Two upright rods, 75 apart, guide the tool slide of a small mill. Each stands between two level sheet flanges, 2 thick, whose inner faces are 191 apart, give or take a few tenths from folding; an M5 screw 12 long comes through each flange on the rod's axis. Two acetal bushes of 12.03 bore run on each rod over a stroke of 73, at up to 12 mm/s, among dry metal chips and without wipers. The worst side load from one bush is 30 N, and the rod should bend less than 0.05 mm under it. The yearly need is 400.

Bought shafting, hardened, ground to 12 h6 and chromed, already has the surface that plastic bushes want, and chips don't easily score it. Only its ends need work: it is sawn, faced and tapped.

With 30 N at mid-span, 191 between supports and 12 mm of steel, the rod bends 30 × 191³ / (48 × 210,000 × 1,018) = 0.02 mm, which is within the limit.

The flanges' distance varies with the folding, so I make the rod 190.5 long. It always goes in, and a shim fills what is left; a rod made to the full 191 would spread some carriages. The M5 threads are 13 deep in holes drilled to 17. The screws reach 10 past the flange, or slightly less with the shim, and never bottom. A 0.5 chamfer at each end leads the rod into the bushes without shaving them.

The model, in CadQuery:

```python
"""Z rod."""

import cadquery as cq

T = 2  # stainless sheet
PITCH = {3: 0.5, 4: 0.7, 5: 0.8, 6: 1}
ROD_SHIM = 0.5
Z_ROD_D, Z_ROD_SCREW = 12, 5
ROD_THREAD, ROD_DRILL, ROD_CHAMFER, ROD_SINK = 13, 17, 0.5, 0.3
X_CARRIAGE_H = 195
Z_ROD_L = X_CARRIAGE_H - 2 * T - ROD_SHIM


def drilled(d, depth):
    """A drilled hole with its point, down from z = 0."""
    return (
        cq.Workplane("XZ")
        .polyline([(0, 0), (0, -depth - 0.3 * d), (d / 2, -depth), (d / 2, 0)])
        .close()
        .revolve(360, (0, 0, 0), (0, 1, 0))
    )


d = Z_ROD_D
length = Z_ROD_L
screw = Z_ROD_SCREW

drill = drilled(screw - PITCH[screw], ROD_DRILL)

shaft = (
    cq.Workplane("XY")
    .circle(d / 2)
    .extrude(length)
    .edges("%CIRCLE")
    .chamfer(ROD_CHAMFER)
    .faces(">Z")
    .workplane()
    .cskHole(screw, screw + 2 * ROD_SINK, 90, depth=ROD_THREAD)
    .faces("<Z")
    .workplane()
    .cskHole(screw, screw + 2 * ROD_SINK, 90, depth=ROD_THREAD)
    .cut(drill.translate((0, 0, length)))
    .cut(drill.rotate((0, 0, 0), (1, 0, 0), 180))
)

result = shaft
```
